Each side of a robot's screen has a round touch key, and this part holds it: 2,000 a year. It is bonded into a round recess in the head, 8 mm deep and 35.1 mm across at its bottom, from where it widens by 1° a side toward the face; this is the datum. The recess cuts through the face into the hollow head, so all the bottom it has is the cut end of the head's 2.5 mm side wall. The recess's centre lies 3 mm outside the head's side, so about half of the part's outside shows. It takes a lit touch module, 26 across and 3.5 thick, whose lead must run back into the head 10 mm from the centre. Over the module goes a domed button with a rim 31 across and 2 high; inside the rim a small tab reaches out to 14.3 mm radius. The rim should end level with the part's mouth, 1 mm proud of the head's face. A hard thumb press is 50 N. It is wiped often, indoors.

A small cup does the whole job, and half of it is seen, so it is moulded in ABS to match the head. It is 35 mm across and 9 mm high: 8 in the recess and 1 proud.

The 2 mm floor carries the module. The bore starts at 28.6 mm and widens by its draft, which clears both the 26 mm module and the button's tab. At the mouth a step 31.3 mm across and 2 mm deep takes the button's rim. The step is about 1.2 mm wide, so 50 N over about 104 mm² presses it with less than 0.5 MPa. The cup itself rests on the end of the head's side wall, and a press on the button's outer edge tips it over that wall with 50 N × 18.5 mm = 0.93 N m. The glue between the cup and the edge of the head's face, about 136 mm² at a mean 9.5 mm from the wall's outer side, takes that at about 0.7 MPa, a small part of what an acrylic glue holds on ABS.

A 4 mm hole in the floor, 10 mm off centre, lets the lead out. When the part is glued in, that hole has to point toward the middle of the head. The inside corner at the floor has a 1 mm radius, and the outside and the bore both widen toward the mouth.

CAD program (build123d, mm):

```python
"""Cheek seat."""

import math
from build123d import *

Z = Vector(0, 0, 1)
DRAFT = 1
SEAM = 0.3
CHEEK_D = 35
CHEEK_SINK = 8
CHEEK_PROUD = 1
LENS_D = 30


def peg(at, way, d, length, draft=DRAFT):
    """A round boss or core pin, d across where it starts, that widens by the draft."""
    place, end = Plane(at, z_dir=way), d / 2 + length * math.tan(math.radians(draft))
    return Solid.make_cone(d / 2, end, length, place) if draft else Solid.make_cylinder(d / 2, length, place)


def shared_edges(faces, others):
    rims = set(others.edges())
    return faces.edges().filter_by(lambda edge: edge in rims)


def inside_corners(part, z):
    """The edges along which a wall, rib or boss rises from the level faces at z."""
    floors = part.faces().filter_by(Plane.XY).filter_by_position(Axis.Z, z - 0.01, z + 0.01)
    walls = part.faces().filter_by(lambda face: (face.center().Z - z) * floors[0].normal_at().Z > 0.01)
    return shared_edges(floors, walls)


CHEEK_H, CHEEK_FLOOR, LENS_SINK, CHEEK_LEAD_X = CHEEK_SINK + CHEEK_PROUD, 2, 2, 10

with BuildPart() as p:
    add(peg((0, 0, 0), Z, CHEEK_D, CHEEK_H))
    add(peg((0, 0, CHEEK_FLOOR), Z, LENS_D - 1.4, CHEEK_H), mode=Mode.SUBTRACT)
    fillet(inside_corners(p.part, CHEEK_FLOOR), CHEEK_FLOOR / 2)
    add(peg((0, 0, CHEEK_H - LENS_SINK), Z, LENS_D + 1 + SEAM, LENS_SINK, 0), mode=Mode.SUBTRACT)
    with Locations((CHEEK_LEAD_X, 0)):
        Hole(2)  # lead

result = p.part
```
